A hand nut is needed to lock a small upright on the end of an 8 mm bar. The bar's thread is M8 x 0.75 and runs from 0.7 to 7 mm behind the upright's back face, which is the datum. The upright is 10.5 mm wide, with a T-slot down its middle, 4.7 mm wide at the back face, in which the bar's 7 mm head is drawn up against the two lips. Fingers alone must tighten it, with about 0.2 N m, and it is set anew whenever the tool's height changes. What hangs on the upright weighs 105 g at most. It is used indoors, in quantities of 300 a year.

Finger torque is small, so the rim matters more than strength. I make it 16 mm across and 3.5 mm thick, with 40 shallow flutes for grip. A 12 mm boss, 1 mm high, faces the upright. It spans the 10.5 mm width and bears on both sides of the slot, and it holds the fluted rim off the face, so fingertips do not scrape.

The disc is 4.5 mm thick in all, of which at most 3.8 mm engages the bar's thread, and 2.5 mm of thread is left behind it for loosening. At 0.2 N m it pulls with about 200 / (0.2 × 8) = 125 N. Friction on the two gripped faces then holds some 37 N, against 1 N of weight.

Aluminium 6061 keeps the hanging mass low. The disc is turned and tapped, fluted while still on its stub, and parted off.

CAD program (build123d, mm):

```python
"""Lock disc."""

import math
from dataclasses import dataclass
from build123d import *

COARSE = {1.6: 0.35, 2: 0.4, 2.5: 0.45, 3: 0.5, 4: 0.7, 5: 0.8}
DRILL_POINT = 140
EDGE = 0.3
UP = (0, 0, 1)
BAR_D = 8
BAR_PITCH = 0.75
DISC_D, DISC_T, DISC_BOSS_D, DISC_BOSS_T = 16, 4.5, 12, 1
FLUTES, FLUTE_D, FLUTE_DEPTH = 40, 1, 0.25


@dataclass(frozen=True)
class Bore:
    """A hole at `at` whose mouth looks along `out`. depth is that of the full diameter, or of the thread."""
    at: tuple
    out: tuple
    d: float
    depth: float
    kind: str = "drilled"  # drilled, flat (flat-bottomed), reamed, tapped, or milled with a flat floor
    through: bool = False
    pitch: float = 0
    mouth: float = 0  # diameter of a 90 degree countersink or lead-in
    blunt: bool = False  # a thread's pilot hole is flat-bottomed

    @property
    def lead(self):
        return self.pitch or COARSE[self.d]

    @property
    def pilot(self):
        return round(self.d - self.lead, 2) if self.kind == "tapped" else round(self.d - 0.2, 1) if self.kind == "reamed" else self.d

    @property
    def pilot_depth(self):
        return self.depth if self.through else self.depth + {"tapped": 1.6 * (self.pitch or COARSE.get(self.d, 0)), "reamed": 0.6}.get(self.kind, 0)

    @property
    def point(self):
        return 0 if self.blunt or self.kind in ("flat", "milled") else cone_height(self.pilot, DRILL_POINT)

    def room(self):
        lip = (self.mouth - self.d) / 2 if self.mouth else 0
        profile = [(0, 0), (self.d + 2 * lip, 0), (self.d, -lip), (self.d, -self.depth)]
        profile += [(0, -self.depth)] if self.through else [(self.pilot, -self.depth), (self.pilot, -self.pilot_depth), (0, -self.pilot_depth - self.point)]
        with BuildPart() as room:
            revolve(half_section(list(dict.fromkeys(profile))), Axis.Z)
        return Plane(self.at, z_dir=self.out) * room.part


def cone_height(d, angle):
    return d / 2 / math.tan(math.radians(angle / 2))


def rooms(bores):
    return [bore.room() for bore in bores]


def half_section(profile):
    """Half of a turned piece, from (diameter, z) corners; a third number chamfers the corner, or rounds it if negative."""
    with BuildSketch(Plane.XZ) as section:
        with BuildLine():
            Polyline(*[(d / 2, z) for d, z, *_ in profile], close=True)
        make_face()
        for d, z, size in (corner for corner in profile if len(corner) == 3):
            corner = section.vertices().sort_by_distance((d / 2, z, 0))[0]
            chamfer(corner, size) if size > 0 else fillet(corner, -size)
    return section.sketch


def groove(floor, z0, z1, outside):
    return half_section([(floor, z0), (outside, z0), (outside, z1), (floor, z1)])


def turned(profile, bores=(), reliefs=()):
    with BuildPart() as piece:
        revolve(half_section(profile), Axis.Z)
        for floor, z0, z1 in reliefs:
            revolve(groove(floor, z0, z1, max(corner[0] for corner in profile) + 1), Axis.Z, mode=Mode.SUBTRACT)
        for room in rooms(bores):
            add(room, mode=Mode.SUBTRACT)
    return piece.part


def flutes(d, z0, z1):
    with BuildPart() as cuts:
        with BuildSketch(Plane.XY.offset(z0)):
            with PolarLocations(d / 2 + FLUTE_D / 2 - FLUTE_DEPTH, FLUTES):
                Circle(FLUTE_D / 2)
        extrude(amount=z1 - z0)
    return cuts.part


DISC_PROFILE = [(0, 0), (DISC_BOSS_D, 0), (DISC_BOSS_D, DISC_BOSS_T), (DISC_D, DISC_BOSS_T, EDGE), (DISC_D, DISC_T, EDGE), (0, DISC_T)]
DISC_BORES = [Bore((0, 0, DISC_T), UP, BAR_D, DISC_T, "tapped", True, BAR_PITCH)]

with BuildPart() as disc:
    add(turned(DISC_PROFILE, DISC_BORES))
    add(flutes(DISC_D, DISC_BOSS_T, DISC_T), mode=Mode.SUBTRACT)

result = disc.part
```
